Sound reaches the back of our microphone's diaphragm through six ports in a flat, ring-shaped plastic face. We need a layer over them that slows that sound, so that noise from behind cancels.

All positions are from the capsule's axis. Each port runs from 11 to 12.4 mm radius and spans 30 degrees; the first is centred at 30 degrees, the rest every 60. Inside, a round skirt 20.4 mm across rises from the face. Outside, the face ends at 29.2 mm diameter. Two solder pins, 1 mm thick, stand out of it at 13 mm along the zero-degree line, 1.4 mm to each side. The layer must cover every port with no leak at the edges, and go on after the pins are in. 20,000 a year.

A single piece of woven cloth, 0.3 mm thick, covers all six ports at once and gives them the same resistance. Six small patches would be fiddly to place and would each risk a leak.

It is a flat ring, 20.6 mm inside and 29 mm outside. That clears the skirt by 0.1 mm, so the skirt centres it, and stays within the face's edge. Glue gets 0.7 mm inside the ports and 2.1 mm outside them.

The pins are in the way at zero degrees, so I leave the ring open there over 20 degrees. The cut edges pass the pins with about 0.4 mm to spare and are 5 degrees short of the nearest port. The opening also shows the assembler which way round it goes.

Cloth this size cuts cleanly on a steel-rule die, and the ring is 4.2 mm wide, enough to handle without fraying away. The acoustic resistance still has to be set by listening tests on sample cloths.

The part in CadQuery (millimetres):

```python
"""Port cloth."""

import math

import cadquery as cq

HOLDER_R = 14.5
SKIRT_R = 9.8
SKIRT_TAPER = 0.4
CLOTH_T = 0.3

inner = SKIRT_R + SKIRT_TAPER + 0.1
c, s = math.cos(math.radians(10)), math.sin(math.radians(10))

cloth = (
    cq.Workplane("XY")
    .moveTo(inner * c, inner * s)
    .threePointArc((-inner, 0), (inner * c, -inner * s))
    .lineTo(HOLDER_R * c, -HOLDER_R * s)
    .threePointArc((-HOLDER_R, 0), (HOLDER_R * c, HOLDER_R * s))
    .close()
    .extrude(CLOTH_T)
)

result = cloth
```
